Track rollers turn on fixed axles between two steel plates. Something has to keep each roller off the plate beside it without rubbing on any turning part; that is this piece.

Everything is round the axle's axis. The journal is 29.986 mm in diameter. The ball bearing's standing inner ring is 44.6 mm across and lies flush with the roller's end. From its face to the plate there are 4.3 mm, of which 0.3 mm should remain as play. The plate has a slot, 24.2 mm wide and open to one edge, in which the axle's end lies.

When the vehicle turns on the spot, one roller can push sideways with 13 kN. There is dirt and some water. Forty go into a vehicle, 240 a year.

A plain ring does it, 38 mm outside, 30.2 mm inside and 4 mm wide. The width leaves the 0.3 mm of play. At 38 mm the ring stays well inside the inner ring's 44.6 mm, so it touches only the part that stands still. The bore has 0.2 mm over the journal and slips on by hand.

The side push of 13 kN acts on a ring face of 418 mm², which is 31 MPa. At the plate the slot takes away about a quarter of that face, so it rises to some 41 MPa there. C45 carries this without hardening.

At 240 a year it is a bar job on the lathe: turn, bore, part off. Blackening is enough, since paint on the faces would eat into the play.

CAD program (CadQuery, mm):

```python
"""Bearing spacer."""

import cadquery as cq

BEARING_BORE = 30  # 6306-2RS C3 in rollers and idlers: C0 is 16 kN, and a track that rocks on one roller puts 9.4 kN on each
SPACER_D = 38
SPACER_W = 4

d = SPACER_D
inside = BEARING_BORE + 0.2
length = SPACER_W

result = cq.Workplane("XY").circle(d / 2).circle(inside / 2).extrude(length)
```
